- Turning half of a drone motor; it carries the magnets and drives the propeller. Heights are from its lower edge.
- Magnet ring: 107 mm outside, 12 mm high, at 4 to 16 mm, glued into the bell.
- Shaft: 15.05 mm neck, with an 18 mm head that rests on the bell's top.
- Fan: 75 mm across and 4 mm thick, fixed under the roof.
- Fixed windings reach up to 18 mm, between 40 and 48 mm from the axis.
- Propeller hub: 40 mm disc on top, with four M3 x 10 screws on a 30 mm circle; 5 mm of each screw reaches below the disc.
- 140 N of lift, 4.7 N m, 4,400 rpm.
- Rain falls on it from above.
- 1,200 a year.

At 4,400 rpm the magnets must run true to the shaft, so magnet seat, skirt and shaft bore are turned in one chucking. 6061 keeps the spinning weight low.

The roof is closed against rain. It is 6 mm thick at the middle, which gives the M3 screws 5 mm of thread and the shaft a 6 mm press fit, 0.05 mm tight. Torque goes from the magnets through the roof to those screws, not through the press fit. Lift pushes the bell up against the shaft's head.

The magnet ring slides into a 107.06 mm seat as far as a ledge at 16 mm, with a 1.5 mm wall round it. Above that the inside slopes up and clears the windings by about 2.5 mm. A flat 76 mm across at 23 mm takes the fan.

CAD program (CadQuery, mm):

```python
"""Motor bell."""

import math
import cadquery as cq

BELL_D = 110
BELL_SKIRT = 20
BELL_RIM = 1.5
BELL_H = 29
BELL_FLAT_D = 42
BELL_CROWN = 0.6
MAGNET_D = 107
MAGNET_Z = 4
MAGNET_H = 12
BELL_ROOF = 23
SHAFT_NECK_D = 15
HUB_PCD = 30

BELL_INSIDE = [
    (MAGNET_D / 2 + 0.03, 0),
    (MAGNET_D / 2 + 0.03, MAGNET_Z + MAGNET_H),
    (52, MAGNET_Z + MAGNET_H),
    (52, BELL_SKIRT - 0.5),
    (38, BELL_ROOF),
    (SHAFT_NECK_D / 2, BELL_ROOF),
]

rim = BELL_D / 2
bell = (
    cq.Workplane("XZ")
    .polyline([
        (rim - BELL_RIM, BELL_SKIRT + BELL_RIM),
        (rim, BELL_SKIRT),
        (rim, 0),
        *BELL_INSIDE,
        (SHAFT_NECK_D / 2, BELL_H),
        (BELL_FLAT_D / 2, BELL_H),
    ])
    .sagittaArc((rim - BELL_RIM, BELL_SKIRT + BELL_RIM), BELL_CROWN)
    .close()
    .revolve(360, (0, 0), (0, 1))
)
holes = (
    cq.Workplane("XY")
    .polarArray(HUB_PCD / 2, 45, 360, 4)
    .circle(3 / 2)
    .extrude(BELL_H + 1)
)

result = bell.cut(holes)
```
